A robot's plastic hood is held down by eight M5 screws that come up through the arm's metal rim, and each needs something to pull on inside the hood. At each place the hood's wall has an upright flat, 24 mm wide, about 5.1 mm from the screw's axis. The wall may be cut into by up to 1.7 mm. The screw reaches between 7 and 12 mm above the rim, which is level with the hood's lower edge.

If someone lifts the whole robot by its hood, two places may share 660 N. The piece must also stay put while the hood is off the arm. One design should serve all eight places, 4,800 pieces a year.

A screw thread in plastic would wear out with repeated service, and 330 N is too much to leave to glue alone. So the lug is metal, 6061-T6 sawn from bar and milled, and it locks into the wall by its shape.

The body is 20 x 10 x 12 mm with an M5 thread right through, so a screw that reaches 12 mm ends flush. It stands on the arm's rim, and its top 3 mm carry a tongue toward the wall. The tongue is a segment of a 19.86 mm radius and fits a groove that a 40 mm disc cutter makes in one plunge. It enters the wall by at least 1.3 mm over a length of 14 mm, about 12.5 mm² of bearing: 330 / 12.5 = 26 MPa, which PC-ABS can stand.

The screw draws the lug onto the rim, and the tongue holds the hood down and along. A gap of up to 0.14 mm to the wall takes glue, which only keeps the lug in place while the hood is off.

The model, in CadQuery:

```python
"""Hood lug. The screw pulls it onto the arm's rim, and its tongue holds the hood down and along; glue only keeps it in its seat while the hood is off."""

import cadquery as cq

HOOD_LUG = (20, 10, 12)
GLUE = 0.14
TONGUE_T = 3
KEYSEAT_D = 40
KEYSEAT_DEPTH = 1.6
UP = (True, True, False)

KEYSEAT = (0, HOOD_LUG[1] / 2 + KEYSEAT_DEPTH - KEYSEAT_D / 2, HOOD_LUG[2] - TONGUE_T)

tongue = (
    cq.Workplane("XY", origin=KEYSEAT)
    .circle(KEYSEAT_D / 2 - GLUE)
    .extrude(TONGUE_T)
    .intersect(cq.Workplane("XY").box(*HOOD_LUG, centered=(True, False, False)))
)

lug = (
    cq.Workplane("XY")
    .box(*HOOD_LUG, centered=UP)
    .union(tongue)
    .faces("<Z")
    .workplane(origin=(0, 0, 0))
    .hole(5)
)

result = lug
```
